A mobile sample stage has a trolley and a bed, both built as open frames. This is their lengthwise member.

- Length 1600 mm, measured from one end as datum.
- Cross members with end faces 30 wide × 60 high butt against its side; posts with 30 × 60 ends stand on or under it. Their places differ from frame to frame.
- On some members a guide rail 15 mm wide lies along the middle of the top, with M4 screws at 50 mm and every 60 mm after that, to 1550 mm.
- The user must be able to add brackets anywhere, on any side, with hand tools.
- Load: 250 N midway between posts 710 mm apart, with at most 0.2 mm of bending.
- Caps close the ends.
- Dry room, 15 to 30 °C.
- 80 a year.

Fixing points that move from frame to frame rule out drilled tube. I use a standard 30 × 60 slotted extrusion in 6063-T6, sawn to 1600 mm, with no other machining.

It matches the butting members, so faces come flush. Each 60 mm side has two slots and each 30 mm side has one. The upper slot runs under the middle of the guide rail, so its 60 mm screw pitch needs no drilling. The slots open 8.2 mm wide between 2.1 mm lips, and take nuts for both M4 and M6.

The rail stands with its 60 mm side upright. Its second moment is then about 219 000 mm⁴, so the load bends it 250 × 710³ / (48 × 70 000 × 219 000) = 0.12 mm. The hollow middle keeps a rail to about 2.6 kg. Two 7.3 mm core bores take the pegs of the end caps.

The part in build123d (millimetres):

```python
"""Long rail. It runs along z with its origin at mid length, so the brief's datum end is z = -800; y is up."""

from build123d import *

SIDES = (-1, 1)
GRID = 30
TRAY_GRID = 20
LARGE = dict(grid=GRID, slot=8.2, lip=2.1, room=16.5, straight=5, depth=9, floor=8.6, bore=7.3, corner=2, void=3.2, hollow=[(12.8, 4.8), (9.2, 4.8), (4.6, 9.4)])
SMALL = dict(grid=TRAY_GRID, slot=6.2, lip=1.6, room=11.6, straight=3.2, depth=6.2, floor=5.6, bore=4.2, corner=1, void=0, hollow=[(8.4, 2.7), (6.2, 2.7), (2.5, 6.4)])
LENGTH, WIDTH = 1600, 800
POST = 540
BED_W = 330
SPACER = 70
TRAY_L = 1200
TRAY_W = 460


def profile_section(grid, slot, lip, room, straight, depth, floor, bore, corner, void, hollow):
    """Six T-slots, two core bores and a hollow middle."""
    flank = [(0, slot / 2), (-lip, slot / 2), (-lip, room / 2), (-straight, room / 2), (-depth, floor / 2)]
    tee = flank + [(x, -y) for x, y in reversed(flank)]
    upper = hollow + [(-x, y) for x, y in reversed(hollow)]
    with BuildSketch() as section:
        RectangleRounded(grid, 2 * grid, corner)
        sides = [Location((x * grid / 2, y * grid / 2), 90 - 90 * x) for x in SIDES for y in SIDES]
        with Locations(*sides, *[Location((0, y * grid), 90 * y) for y in SIDES]):
            Polygon(*tee, align=None, mode=Mode.SUBTRACT)
        Polygon(*upper, *[(x, -y) for x, y in reversed(upper)], align=None, mode=Mode.SUBTRACT)
        with GridLocations(0, grid, 1, 2):
            Circle(bore / 2, mode=Mode.SUBTRACT)
        if void:
            with GridLocations((grid + room) / 2, (3 * grid + room) / 2, 2, 2):
                Rectangle(void, void, mode=Mode.SUBTRACT)
    return section.sketch


def profile(section, length):
    with BuildPart() as bar:
        extrude(profile_section(**section), amount=length / 2, both=True)
    return bar.part


PROFILES = {
    "Long rail": (LARGE, LENGTH),
    "Cross rail": (LARGE, WIDTH - 2 * GRID),
    "Post": (LARGE, POST),
    "Bed cross rail": (LARGE, BED_W - 2 * GRID),
    "Spacer post": (LARGE, SPACER),
    "Tray rail": (SMALL, TRAY_L),
    "Tray cross rail": (SMALL, TRAY_W - 2 * TRAY_GRID),
}

result = profile(*PROFILES['Long rail'])
```
